A 32 mm hose pipe turns inside the neck of a pool cleaner. Your part closes the top of this neck and is the pipe's upper bearing.

Heights are from your lower end. The neck tapers from 43 to 36.6 mm over the first 8 mm and ends at 26.9 mm. Two beads on opposite sides, each 10 mm wide and 0.65 mm proud, have their crests from 15 to 16.5 mm. A locking peg of 3.9 mm enters radially at 24.5 mm, midway between the beads. Its head needs a flat seat 22.6 mm from the axis, and its barbs open behind your inner wall. The pipe's other bearing is 83 mm below zero, and the hose can pull with 25 N sideways 173 mm above it. Sun and chlorinated water. It goes on by hand and is made 50,000 times a year.

The bearings are 111 mm apart, so the 25 N become 25 × 256 / 111 = 58 N here. An inward lip of 32.5 mm bore takes them, with 0.25 mm of play all round. Its cylindrical land is 1.2 mm high, which gives about 1.5 MPa on the projected area.

UV-stabilised PP suits the snap. The beads stand on two sides only, so the 37 mm bore springs oval over them instead of stretching all round. The groove behind is 0.55 mm deep at its lower edge and sloped on both sides. It strips off the mould's core with 0.55 / 18.45 = 3.0% strain, so no collapsing core is needed.

The outside flares to 47 mm at the foot, to cover the neck's taper, and is about 41 mm above. Eight thin ribs run up it. A small boss gives the peg's head its flat seat round a 4 mm hole; one slide forms both.

The model, in CadQuery:

```python
"""Collar. Its groove is shallow and sloped on both sides, so that it strips off its core."""

import cadquery as cq

PLAY = 0.25
PIPE_R = 16
COLLAR_S = 269
NECK_R = 18.3
COLLAR_L, COLLAR_R, COLLAR_FLARE_R, COLLAR_LIP, COLLAR_RIBS = 28.5, 20.4, 23.7, 1.6, 8
NECK_END_S = COLLAR_S + COLLAR_L - COLLAR_LIP
NECK_SNAP_S = 284
NECK_SNAP = 0.65
KNOB_S = 293.5
KNOB_U = 22.6
KNOB_R = 5.5
KNOB_PEG_D = 4

top, bore, lip, groove = COLLAR_S + COLLAR_L, NECK_R + 0.2, PIPE_R + PLAY, NECK_R + NECK_SNAP + 0.05
rib = (
    cq.Workplane("XY", origin=(COLLAR_R + 0.7, 0, 4.5))
    .circle(0.95)
    .workplane(offset=COLLAR_L - 7 - 4.5)
    .center(-0.7, 0)
    .circle(0.8)
    .loft()
)

corners = [(COLLAR_FLARE_R - 1.9, COLLAR_S), (COLLAR_FLARE_R, COLLAR_S), (COLLAR_FLARE_R - 0.1, COLLAR_S + 0.8), (COLLAR_R + 0.5, COLLAR_S + 8), (COLLAR_R, top),
           (lip, top), (lip, NECK_END_S + 0.4), (lip + 0.4, NECK_END_S), (bore - 0.15, NECK_END_S), (bore, NECK_SNAP_S + 4), (groove, NECK_SNAP_S + 1.7),
           (groove, NECK_SNAP_S), (bore - 0.05, NECK_SNAP_S - 0.9), (bore + 0.05, COLLAR_S + 8)]
section = (
    cq.Sketch()
    .polygon([(r, s - COLLAR_S) for r, s in corners + corners[:1]])
    .vertices(cq.selectors.NearestToPointSelector((COLLAR_R, COLLAR_L, 0)))
    .fillet(1.5)
    .reset()
    .vertices(cq.selectors.NearestToPointSelector((COLLAR_R + 0.5, 8, 0)))
    .fillet(15)
    .reset()
)
collar = cq.Workplane("XZ").placeSketch(section).revolve(360, (0, 0, 0), (0, 1, 0))
for i in range(COLLAR_RIBS):
    collar = collar.union(rib.rotate((0, 0, 0), (0, 0, 1), (i + 0.5) * 360 / COLLAR_RIBS))

# boss and hole for the lock knob
knob_plane = cq.Workplane("YZ", origin=(-KNOB_U, 0, KNOB_S - COLLAR_S))
collar = collar.union(knob_plane.circle(KNOB_R - 1.9).extrude(KNOB_U - COLLAR_R + 0.8))
collar = collar.cut(knob_plane.circle(KNOB_PEG_D / 2).extrude(KNOB_U - bore + 0.5))

result = collar
```
